Close the rear opening in the top of a robot's tub, and give its mast and water pipe a floor to stand on. Datum: middle of the opening's front edge; x across, y to the rear.

- Opening: 444 × 541 mm, 6 mm corner radius, in a flat 15.9 mm steel plate. Flat margin for the part: 28 mm at front and sides, 24 mm behind, where a cover's sheet stands on the plate.
- Blind M6 threads, 9.5 mm deep, in that plate: x ±236, six from y 20 to 521; x ±65 and ±195 at y −14 and 555.
- Mast at x 94, y 249: 72 mm pilot that reaches through, four M6 screws on a 100 mm circle, at 45° to x and y.
- Pipe foot: four M8 screws at x ±62, y 355 and 439. Hoses pull it back with up to 3.3 kN, 60 mm above the part.
- A steel slide for the hose joint, 110 mm wide, is welded on top from y 465 to 561.
- Hose spray outside, electronics inside: IP65.
- 120 a year.

The mast and the pipe foot both need threads in this lid, and the slide needs a weldable steel, so it is 9.53 mm S235, cut by laser with its holes and then milled for the seal. The hose pull makes 3.3 × 60 = 200 N m on the foot. Over 84 mm of screw spacing that lifts each front M8 with 1.2 kN, which 9.5 mm of thread holds easily.

The plate laps the opening by 22 mm all round, inside the margin. Within that lap the seal runs 5 mm outside the opening and the screws 14 mm outside, so these screws stay clear of it. The mast's and pipe foot's threads go right through and need sealant. The groove is 4 mm wide and 2.3 mm deep for a 3 mm cord, which is squeezed by 0.7 mm. It follows the rounded corners in one closed line.

Twenty 6.6 mm holes match the threads. The mast's pilot passes through a 72.4 mm hole.

CAD program (FreeCAD, mm):

```python
"""Drive hatch. The opening's front edge lies at y = 5, and the underside at z = 0."""

import math

import FreeCAD as App
import Part
from FreeCAD import Vector

PLATE_10 = 9.53
CLEAR = {3: 3.4, 4: 4.5, 5: 5.5, 6: 6.6, 8: 9, 10: 11, 12: 13}
BAY_HALF = 222
DRIVE_BAY = (5, 546, BAY_HALF)
HATCH_LAP, HATCH_SCREW_LINE, HATCH_SEAL_LINE = 22, 14, 5
HATCH_GROOVE = (3.969, 2.3)
RELEASE_BOLTS = (124, 84)
RELEASE_FOOT_Y = 402
MAST_X = 94
MAST_Y = 254
FOOT_PCD = 100
FOOT_PILOT = 72


def polar(radius, angle):
    return radius * math.cos(math.radians(angle)), radius * math.sin(math.radians(angle))


def circle_of(pcd, count, start=0):
    return [polar(pcd / 2, start + 360 * k / count) for k in range(count)]


def corners(width, depth, centre=(0, 0)):
    return [(centre[0] + i * width / 2, centre[1] + j * depth / 2) for i in (-1, 1) for j in (-1, 1)]


def oblong(x0, x1, y0, y1, radius, height):
    """A block on z = 0 with rounded upright edges."""
    block = Part.makeBox(x1 - x0, y1 - y0, height, Vector(x0, y0, 0))
    return block.makeFillet(radius, [e for e in block.Edges if e.BoundBox.ZLength > height / 2])


def through(points, diameter, thick):
    """Cutters for holes right through a plate."""
    return [Part.makeCylinder(diameter / 2, thick + 2, Vector(x, y, -1)) for x, y in points]


RELEASE_SCREWS = corners(*RELEASE_BOLTS, (0, RELEASE_FOOT_Y))
FOOT_SCREWS = circle_of(FOOT_PCD, 4, 45)


def round_bay(bay, by, height):
    """The block whose outline lies so far outside a bay's opening."""
    return oblong(-bay[2] - by, bay[2] + by, bay[0] - by, bay[1] + by, 6 + by, height)


def hatch_screws(bay):
    x, y0, y1, inset = bay[2] + HATCH_SCREW_LINE, bay[0] - HATCH_SCREW_LINE, bay[1] + HATCH_SCREW_LINE, 20
    rows = round((bay[1] - bay[0]) / 110)
    sides = [(i * x, bay[0] + inset + (bay[1] - bay[0] - 2 * inset) * k / rows) for i in (-1, 1) for k in range(rows + 1)]
    ends = [(i * 65, y) for i in (-3, -1, 1, 3) for y in (y0, y1) if abs(i * 65) < x]
    return sides + ends


def hatch(bay, thick):
    width, depth = HATCH_GROOVE
    plate = round_bay(bay, HATCH_LAP, thick)
    groove = round_bay(bay, HATCH_SEAL_LINE + width / 2, depth).cut(round_bay(bay, HATCH_SEAL_LINE - width / 2, depth))
    return plate.cut(groove).cut(through(hatch_screws(bay), CLEAR[6], thick))


cutters = through([(MAST_X, MAST_Y)], FOOT_PILOT + 0.4, PLATE_10)
cutters += through([(MAST_X + x, MAST_Y + y) for x, y in FOOT_SCREWS], 6, PLATE_10)
cutters += through(RELEASE_SCREWS, 8, PLATE_10)

result = hatch(DRIVE_BAY, PLATE_10).cut(cutters)
Part.show(result)
```
